A tea box has two of these end walls, so 4,000 are needed a year. Each stands between a front and a back wall, both 5 mm thick, whose inner faces are 145 mm apart. Taking the middle of the lower edge as datum, both long walls have a through opening 5.25 mm wide and 11.25 mm high, centred 19 mm up. The 3 mm floor has openings 12.25 mm long and 5.25 mm wide, 40 mm either side of the datum. The top edge must be level with the long walls at 38 mm, because the lid closes just above it. When the lid is open, a 5 mm wide stop arm presses forwards on this wall's rear end, at the mouth of the back wall's opening, 17.8 mm up. At worst it presses with 77 N. The wall is seen from both sides, in dry rooms, and should look like dark wood, edges included.

The stop arm's push should run straight along this wall and not bend the back wall. The end tabs are therefore 5 mm long, so they end flush with the outer faces and the arm lands on the tab itself. At 11 mm high and 5 mm thick, the tab sees 77 / 55 = 1.4 MPa, which is little for MDF.

The wall is laser-cut from 5 mm MDF with wood decor on both faces, so the edges come out dark. Its body is 145 x 38 mm; the shoulders beside the tabs set the distance between the long walls. Two feet, 12 mm wide and 2.8 mm long, enter the floor without reaching its underside. Tabs and feet have 0.25 mm of play in their openings for glue. The outline is symmetrical end to end, so one piece serves both sides of the box.

CAD program (OpenSCAD, mm):

```openscad
// Side wall.

$fn = 96;

DEPTH = 155;
WALL = 5;
BASE_H = 38;
BASE_TAB = 11;
FOOT = 12;                          // tabs into the panels, short enough for thin board
FOOT_H = 2.8;
FOOT_PITCH = 80;
INSIDE = DEPTH - 2 * WALL;

module feet(pitch) {
    for (x = [-pitch / 2, pitch / 2])
        translate([x, 0])
            square([FOOT, 2 * FOOT_H], center = true);
}

module wall(height, tab) {
    linear_extrude(WALL) {
        translate([0, height / 2]) {
            square([INSIDE, height], center = true);
            square([DEPTH, tab], center = true);
        }
        feet(FOOT_PITCH);
    }
}

wall(BASE_H, BASE_TAB);
```
